- Gives a driven wheel of a classroom robot car its grip on table tops, hard floors and a wooden ramp.
- Datum: middle plane of the wheel, on its axis.
- Rim: 52 mm across and 7.6 mm wide, centred on the datum, with a middle ridge 0.8 mm high and 1.6 mm wide at its foot.
- Running diameter 60 to 63 mm when fitted, since it sets the car's speed.
- Fixed screw heads lie 5.1 mm inward of the datum; keep clear of them.
- It must pull 0.4 N while carrying 1.2 N, and bear 4 N at times.
- Goes on and comes off by hand, without glue, and must not creep round or walk off the rim.
- Dry rooms, some dust. 40,000 pieces a year.

Pulling 0.4 N under 1.2 N needs a friction coefficient of 0.33. Soft silicone should give that on clean wood; dust is the case to test. It also stretches easily over the rim by hand.

The bore is moulded at 50.9 mm, so on the 52 mm rim the ring is stretched by 2 % and grips without glue. A groove in the bore takes the rim's ridge and stops the tyre from walking sideways. As moulded it is 61 mm across; fitting adds up to 1 mm.

The ring is 8 mm wide, which leaves 1.1 mm to the screw heads. The tread is flat over 5 mm and slopes down to a rounded edge on each side. It has 168 fine grooves, 0.25 mm deep.

It is pressed in a two-plate mould that parts at the middle of the tread. The grooves run parallel to the axis, so they draw straight out of both plates.

The part in CadQuery (millimetres):

```python
"""Tyre."""

import cadquery as cq

TYRE_R = 30.5
TYRE_W = 8
TREAD_W = 5
SHOULDER = 0.6
RIBS = 168
RIB_DEPTH = 0.25
RIB_GROOVE_R = 0.35
TYRE_STRETCH = 0.55  # on the radius: 2% under the rim; it is drawn as moulded, not stretched
RIM_OUT = 26
RIDGE = (0.8, 1.6)  # height, width: keeps the tyre on

seat = RIM_OUT - TYRE_STRETCH
half = [(seat + RIDGE[0], RIDGE[1] / 4), (seat, RIDGE[1] / 2), (seat, TYRE_W / 2), (TYRE_R - SHOULDER, TYRE_W / 2), (TYRE_R, TREAD_W / 2)]
outline = [(r, -z) for r, z in half] + half[::-1]
section = (
    cq.Sketch()
    .polygon(outline + outline[:1])
    .vertices(">>X[-2]")
    .fillet(0.8)
    .reset()
    .vertices("<X and (>Y or <Y)")
    .fillet(0.3)
    .reset()
)
tyre = cq.Workplane("XZ").placeSketch(section).revolve(360, (0, 0, 0), (0, 1, 0))
grooves = (
    cq.Workplane("XY")
    .workplane(offset=-TYRE_W / 2)
    .polarArray(TYRE_R - RIB_DEPTH + RIB_GROOVE_R, 180 / RIBS, 360, RIBS)
    .circle(RIB_GROOVE_R)
    .extrude(TYRE_W)
)

result = tyre.cut(grooves)
```
